- Cross member of the left leaf of an air shower's double door. It parts the window above from a sheet panel below, and carries the pull handle.
- Between two uprights, 40 deep and 411 mm apart; flush with both of their faces
- Datum: the middle of its outer face, on the handle's line. Room: 50 mm above and below, where the window's beads and the sheet panel begin
- Handle: two M6 screws, at 157.5 mm toward the free edge and 112.5 toward the hinge. Behind each stands an upright stiffener, 95 long and 30 wide, which shares a rivet nut in a 9 mm hole with this part
- Window: two 2.9 mm sheet screws enter the top edge at ±120, 30.5 mm behind the outer face
- Load: 664 N on the handle, when the wide-open leaf is pushed against a buffer that the handle meets
- Wiped with isopropanol; 240 a year

Two flat faces, flush with the uprights, ask for box tube: stainless 304, 100 x 40 with a 1.0 mm wall, sawn square to 411 and welded between the uprights.

A height of 100 leaves 98 inside, so the stiffeners of 95 slip in from the ends. It just fills the 100 that is free between window and panel.

As a beam the tube is hardly loaded. 664 N at mid-span gives 68.2 N m, and with a section modulus of 4210 mm³ that is 16 MPa. The thin wall is weak only under the handle's screws, and there the stiffeners take over.

The two 9 mm holes go through the outer wall only, so the chamber side stays closed. They lie off centre, as the handle does, which makes this rail left-handed.

In the top edge, two 2.3 mm pilot holes take the window's sheet screws.

The model, in CadQuery:

```python
"""Left middle rail.

x runs from the middle of its length toward the free edge, y up from its top edge, z outward from its outer face.
The brief's datum lies at y = -50.
"""

import cadquery as cq

WIDTH = 1720
BOX = 250
HALF = WIDTH / 2 - BOX
RIVET_NUT_HOLE = {4: 6, 5: 7, 6: 9}
SPACER_HEAD = {5: (10, 1), 6: (13, 1.5)}  # head diameter and thickness of flat-head rivet nuts, by thread; the M5 heads hold the door frame off the side wall
FRAME_X = HALF - SPACER_HEAD[5][1]
TAPPING_PILOT = 2.3
FRAME_W = 50
TUBE_R = 2
JAMB_X = FRAME_X - FRAME_W
GAP = 4
LEAF_T = 40
STILE = 70
MID_RAIL = 100
LEAF_W = JAMB_X - 2 * GAP
LEAF_X = JAMB_X / 2
WINDOW_W = LEAF_W - 2 * STILE
LEAF_WALL = 1.0
GLASS = 5
GLAZING = 2
BEAD = 12
BEAD_OFF = GLASS / 2 + GLAZING + BEAD / 2
SHORT_BEAD_SCREWS = (-120, 120)
HANDLE_X, HANDLE_PITCH = 257, 270
HANDS = (-1, 1)  # left and right, seen from outside a door


def tube(length, width, depth, wall, radius=TUBE_R):
    """Box tube along x, its outer side on y = 0 and its face on z = 0."""
    bore = (
        cq.Workplane("XY")
        .box(length, width - 2 * wall, depth - 2 * wall)
        .edges("|X")
        .fillet(radius - wall)
    )
    return (
        cq.Workplane("XY")
        .box(length, width, depth)
        .edges("|X")
        .fillet(radius)
        .cut(bore)
        .translate((0, -width / 2, -depth / 2))
    )


def make_left_middle_rail():
    handle_holes = [(LEAF_X - HANDLE_X + s * HANDLE_PITCH / 2, -MID_RAIL / 2) for s in HANDS]
    bead_holes = [(x, -LEAF_T / 2 - BEAD_OFF) for x in SHORT_BEAD_SCREWS]
    return (
        tube(WINDOW_W, MID_RAIL, LEAF_T, LEAF_WALL)
        .copyWorkplane(cq.Workplane("XY"))
        .pushPoints(handle_holes)
        .circle(RIVET_NUT_HOLE[6] / 2)
        .cutBlind(-LEAF_WALL)
        .copyWorkplane(cq.Workplane("XZ"))
        .pushPoints(bead_holes)
        .circle(TAPPING_PILOT / 2)
        .cutBlind(LEAF_WALL)
    )


result = make_left_middle_rail()
```
